Design the removable middle lid of a motion simulator's base, 60 a year. It stands on two rails whose outer faces are 506 mm apart. Two end covers, with tops 45 mm above the rails, leave a 714 mm gap that it must close without a slit. Datum is the middle of the gap at rail height. Four latches sit on the rails at ±285 mm lengthwise, with M4 catch screws 36 mm up. M4 locking screws sit 7 mm up, at −325 mm on the right and +325 mm on the left. An M4 earth stud goes through the top, 65 mm left of the datum and at +15 mm lengthwise. Four cross ribs, 40 mm wide at 160 mm pitch, will be welded underneath, and a 120 kg person may step on it. Fans draw 170 m³/h from inside, partly through this lid, and fingers must stay out.

One sheet of 2 mm mild steel, laser-cut and folded down along both sides, makes top and skirts together. The skirts stand on the rails and carry the load down. Between ribs the sheet spans only 120 mm, so 2 mm is enough underfoot.

The top lies on the end covers and runs 8 mm past the skirts at each end, so it laps them by 7 mm and leaves no slit. The skirts' outer faces sit 2 mm inside the rails' faces.

For air, each skirt has 21 slots of 60 × 4 mm, about 99 cm² over both sides. A 4 mm slot keeps fingers out, and the laser cuts them in the same pass as the outline. The holes for catches, screws and stud are drilled after folding.

The model, in FreeCAD:

```python
"""Middle cover. x is to the right and y lengthwise from the middle of the gap; z = 0 is the underside of the top sheet, 45 mm above rail height."""

import FreeCAD as App
import Part
from FreeCAD import Vector

WHEELBASE = 1450
TUBE = 50
FRAME_Z = 20  # underside of the tubes
FRAME_TOP = FRAME_Z + TUBE
WAIST_X, WAIST_Y = 253, 368
DECK_Z, COVER_T, COVER_INSET, COVER_LAP = 115, 2, 2, 8
LOUVRE, LOUVRE_PITCH, LOUVRE_COUNT = (60, 4), (72, 9), (7, 3)  # air inlets in the middle cover's skirts
COVER_SCREW_UP = 7
COVER_SCREW_Y = 400
LATCH_SIDE_Y = 440
CATCH_UP = 36
EARTHS_AT = [(-30, 90), (-228, 150), (30, 190), (-215, 1215), (-65, 720)]  # screws for the inlet, the cockpit, and the rear, front and middle cover
STUDS_AT = [(x, y + 20) for x, y in EARTHS_AT[2:]]  # earth studs in those covers
RIGHT = Vector(1, 0, 0)
UP = Vector(0, 0, 1)


def drilling(holes):
    """Cylinders for holes given as (point, outward direction, diameter, depth); each goes inward from its point."""
    return [Part.makeCylinder(d / 2, depth + 1, point - out * depth, out) for point, out, d, depth in holes]


def folded_block(half_x, half_y, bottom, top, radius):
    """A block with its two long top edges rounded."""
    block = Part.makeBox(2 * half_x, 2 * half_y, top - bottom, Vector(-half_x, -half_y, bottom))
    edges = [e for e in block.Edges
             if abs(e.CenterOfMass.z - top) < 1e-4 and abs(abs(e.CenterOfMass.x) - half_x) < 1e-4]
    return block.makeFillet(radius, edges)


def louvre(y, z):
    """A slot along y that goes through both skirts."""
    length, width = LOUVRE
    r = width / 2
    s = length / 2 - r
    start = -WAIST_X

    def at(dy, dz):
        return Vector(start, y + dy, z + dz)

    wire = Part.Wire([
        Part.LineSegment(at(-s, -r), at(s, -r)).toShape(),
        Part.Arc(at(s, -r), at(s + r, 0), at(s, r)).toShape(),
        Part.LineSegment(at(s, r), at(-s, r)).toShape(),
        Part.Arc(at(-s, r), at(-s - r, 0), at(-s, -r)).toShape(),
    ])
    return Part.Face(wire).extrude(RIGHT * (2 * WAIST_X))


SKIRT_H = DECK_Z - COVER_T - FRAME_TOP
COVER_EDGE = COVER_INSET + 2 * COVER_T  # from the frame's face to the start of a bend

skirt_x = WAIST_X - COVER_INSET  # outer face of the skirts
catch_z = FRAME_TOP + CATCH_UP - DECK_Z
screw_z = FRAME_TOP + COVER_SCREW_UP - DECK_Z
latch_y = WHEELBASE / 2 - LATCH_SIDE_Y
screw_y = WHEELBASE / 2 - COVER_SCREW_Y

MIDDLE_COVER_HOLES = [(Vector(side * skirt_x, y, catch_z), RIGHT * side, 4.5, COVER_T + 1)
                      for y in (-latch_y, latch_y) for side in (-1, 1)]
MIDDLE_COVER_HOLES += [(Vector(side * skirt_x, -side * screw_y, screw_z), RIGHT * side, 4.5, COVER_T + 1)
                       for side in (1, -1)]  # no cover comes off without a key
MIDDLE_COVER_HOLES.append((Vector(STUDS_AT[2][0], STUDS_AT[2][1] - WHEELBASE / 2, COVER_T), UP, 4, COVER_T + 1))

x, y = WAIST_X - COVER_EDGE, WHEELBASE / 2 - WAIST_Y - 1
bottom = -COVER_T - SKIRT_H

# top sheet, bends and skirts
cover = folded_block(x + 2 * COVER_T, y, bottom, COVER_T, 2 * COVER_T)
cover = cover.cut(folded_block(x + COVER_T, y, bottom, 0, COVER_T))

# laps onto the end covers
lap_x, lap_y = x - 4, y + COVER_LAP
lap = Part.makeBox(2 * lap_x, 2 * lap_y, COVER_T, Vector(-lap_x, -lap_y, 0))
lap = lap.makeFillet(3, [e for e in lap.Edges if e.BoundBox.ZLength > COVER_T / 2])
cover = cover.fuse(lap).removeSplitter()

louvre_z = -COVER_T - (SKIRT_H / 2 + 2)
louvres = [louvre((i - (LOUVRE_COUNT[0] - 1) / 2) * LOUVRE_PITCH[0],
                  louvre_z + (j - (LOUVRE_COUNT[1] - 1) / 2) * LOUVRE_PITCH[1])
           for i in range(LOUVRE_COUNT[0]) for j in range(LOUVRE_COUNT[1])]
cover = cover.cut(louvres + drilling(MIDDLE_COVER_HOLES))

result = cover.removeSplitter()
Part.show(result)
```
